- Shows the ratings of a control transformer to the fitter who wires it, and to whoever replaces it years later.
- It goes on a flat, zinc-plated steel plate on top of the unit and is read from above.
- Datum: plate centre. Free area: x from -84 to +42 mm, y from -24 to +24 mm; other labels and terminals surround it.
- The plate is warm in service, in cabinet air of up to 40 °C, and gets wiped and brushed by hands and wires.
- No load beyond that.
- 2,000 a year.

Adhesive polyester film stands the warmth and wiping better than paper and lies flat on the plated steel. It is 0.1 mm thick, so there is little edge for a wire or finger to catch.

Blank film would show no ratings, so the label is printed in black, in three lines: 1 kVA, 50 Hz, class B; 200 to 550 V in; 100 V 10 A out. Letters 3 mm high with 2 mm between lines take 3 × 3 + 2 × 2 = 13 mm of the 21 mm height. The print is thermal transfer with a resin ribbon, which suits polyester and stands wiping; wax print rubs off.

The label is a plain rectangle of 76 × 21 mm. That leaves a wide margin inside the 126 × 48 mm free area, so it can be stuck on by eye without touching its neighbours. The corners have a 0.5 mm radius, since sharp ones lift first.

A plain outline can be cut on a steel-rule die, which costs little enough for 2,000 a year.

CAD program (build123d, mm):

```python
"""Rating label: the film alone. Its ratings are printed on by thermal transfer with a resin ribbon.

Drawn about its own centre, glued face on z = 0; on the plate that centre lies at x = -17, y = 0.
"""

from build123d import *

LABEL_T, LABEL_R = 0.1, 0.5
LABELS = {
    "Rating label": (76, 21, [(-17, 0)]),
    "Tap label": (127, 15, [(0, -31.5)]),
    "Output label": (25, 15, [(0, 31.5)]),
    "Block label": (7, 12, [(-76.5, -32), (-32, 47)]),
    "Earth label": (8, 8, [(45, 47)]),
    "Yellow label": (40, 54, [(62, 8)]),
}


def make_label(name):
    with BuildPart() as label:
        with BuildSketch():
            RectangleRounded(*LABELS[name][:2], LABEL_R)
        extrude(amount=LABEL_T)
    return label.part


result = [make_label(name) for name in LABELS if name == 'Rating label'][0]
```
